Design the axle for one planet gear in a wheel drive. There are three in each drive and four drives in a vehicle, so 720 a year.

The gear turns on a sintered bronze bush, 12 mm long, with a finished bore of 12 H7. On one side stands the carrier, a steel disc 8.8 mm thick with a reamed 10 mm hole. On the other is a loose steel ring 4 mm thick with a reamed 8 mm hole. Both holes are countersunk by 0.3 mm on the gear's side. Nothing else holds the ring, so your part has to keep it at its distance, square, and without screws. The bush wants about 0.4 mm of end play in all.

At peak torque the gear pushes sideways with 1,435 N at the middle of the bush. The ring turns with the carrier and takes no torque away. The gear makes about 190 rpm on the pin, in grease, for the life of the vehicle.

With the ring giving no support against torque, I treat the pin as a cantilever from the carrier. The bush's middle lies 6.2 mm from the carrier's face, so 1,435 N × 6.2 mm = 8.9 N m, or about 90 MPa in the 10 mm end. On the bush, the pressure is 1,435/(12 × 12) = 10 MPa.

The journal is 11.96 mm, for a running fit with grease, and 12.4 mm long. Its two ends are shoulders: carrier and ring are pressed up against them, and that alone sets the 0.4 mm of end play. The ends are 10.03 and 8.03 mm, each 0.03 mm over its hole, and as long as the disc and the ring are thick. Chamfers of 0.3 mm start them straight.

A bronze bush needs a hard, smooth partner. I turn the pin from 16MnCr5, case harden it, and grind journal and ends. The grinding wheel may leave a radius of up to 0.2 mm in the corner at each shoulder; the holes' 0.3 mm countersinks clear it, so carrier and ring still seat flat. The core stays tough under the bending.

The part in FreeCAD (millimetres):

```python
"""Planet pin."""

import FreeCAD as App
import Part
from FreeCAD import Vector

GEAR_Z = 42.5
GEAR_W = 11
BUSH_BORE = 12
BUSH_L = 12
PIN_PLAY, PLANET_END_PLAY, PIN_TIGHT, PIN_HOLES = 0.04, 0.4, 0.03, {"ring": 8, "carrier": 10}
CARRIER_TOP = 63
CARRIER_RING_T = 4


def steps(z, *lands, bore=False, edge=0.5):
    """A turned contour as (diameter, z) corners, from lands of (diameter, the z where it ends), with a chamfer on each standing edge."""
    contour, out = [], -1 if bore else 1
    for k, (d, end) in enumerate(lands):
        before, after = (out * (d - lands[j][0]) / 2 if 0 <= j < len(lands) else 2 * edge for j in (k - 1, k + 1))
        lead, trail = (min(edge, rise / 2) for rise in (before, after))
        contour += [(d - 2 * out * lead, z), (d, z + lead)] if lead > 0 else [(d, z)]
        contour += [(d, end - trail), (d - 2 * out * trail, end)] if trail > 0 else [(d, end)]
        z = end
    return contour


def turn(outside, inside=None):
    """Revolves what lies between two contours about z."""
    inside = inside or [(0, outside[0][1]), (0, outside[-1][1])]
    points = [Vector(d / 2, 0, z) for d, z in [*outside, *reversed(inside)]]
    profile = Part.Face(Part.makePolygon(points + points[:1]))
    return profile.revolve(Vector(0, 0, 0), Vector(0, 0, 1), 360)


BUSH_Z = GEAR_Z - (BUSH_L - GEAR_W) / 2
CARRIER_Z, CARRIER_RING_TOP = BUSH_Z + BUSH_L + PLANET_END_PLAY / 2, BUSH_Z - PLANET_END_PLAY / 2
CARRIER_RING_Z = CARRIER_RING_TOP - CARRIER_RING_T
PIN_LEAD = 0.3
PIN_SEATS = [(PIN_HOLES["ring"] + PIN_TIGHT, CARRIER_RING_TOP), (BUSH_BORE - PIN_PLAY, CARRIER_Z), (PIN_HOLES["carrier"] + PIN_TIGHT, CARRIER_TOP)]
PLANET_PIN = steps(CARRIER_RING_Z, *PIN_SEATS, edge=PIN_LEAD)

pin = turn(PLANET_PIN)  # carrier and carrier ring are pressed up to its shoulders

result = pin
Part.show(result)
```
